A palletizing arm's carriage slides along a fixed, powder-coated sheet steel cover. Small guides keep the cover from touching the carriage's metal.

1. Each guide sits in a blind round seat, 16 mm across with a 0.5 mm lead-in. Half of the seats are 4 mm deep, the others 13.5 mm.
2. In both kinds, the seat's floor lies 16.5 mm from the cover.
3. The cover should pass freely, and touch only when it bows or is pushed.
4. Sliding speed up to 600 mm/s, two shifts a day, dry, with card dust. No lubricant.
5. The coating must not be scratched.
6. The seats can't be reached once the carriage is closed, so the guides must stay in by themselves.
7. One design for all seats; 1,600 a year.

Dry sliding on a painted sheet calls for a plastic, and acetal slides well without grease and turns cleanly from rod. At 1,600 a year a bar lathe makes them without a mould.

Both seats have their floor 16.5 mm from the cover. One length, 16 mm, therefore leaves 0.5 mm of play in either, and only the part standing out differs: 12 mm or 2.5 mm.

The pad is 16.1 mm across, 0.1 mm over its seat, so it is pressed in and needs no screw or glue, even where the seat is only 4 mm deep. A 0.5 mm chamfer starts it in the hole. At the other end a 1.5 mm chamfer takes off the edge that could scrape the coating, and leaves a flat face 13.1 mm across.

The model, in OpenSCAD:

```openscad
// Cover pad.

$fn = 96;

LEAD_IN = 0.5;
PAD_D = 16;
PAD_L = 16;
PAD_PRESS = 0.1;

PAD_R = (PAD_D + PAD_PRESS) / 2;
PAD_NOSE = 1.5;

rotate_extrude()
    polygon([
        [0, 0],
        [PAD_R - LEAD_IN, 0],
        [PAD_R, LEAD_IN],
        [PAD_R, PAD_L - PAD_NOSE],
        [PAD_R - PAD_NOSE, PAD_L],
        [0, PAD_L]
    ]);
```
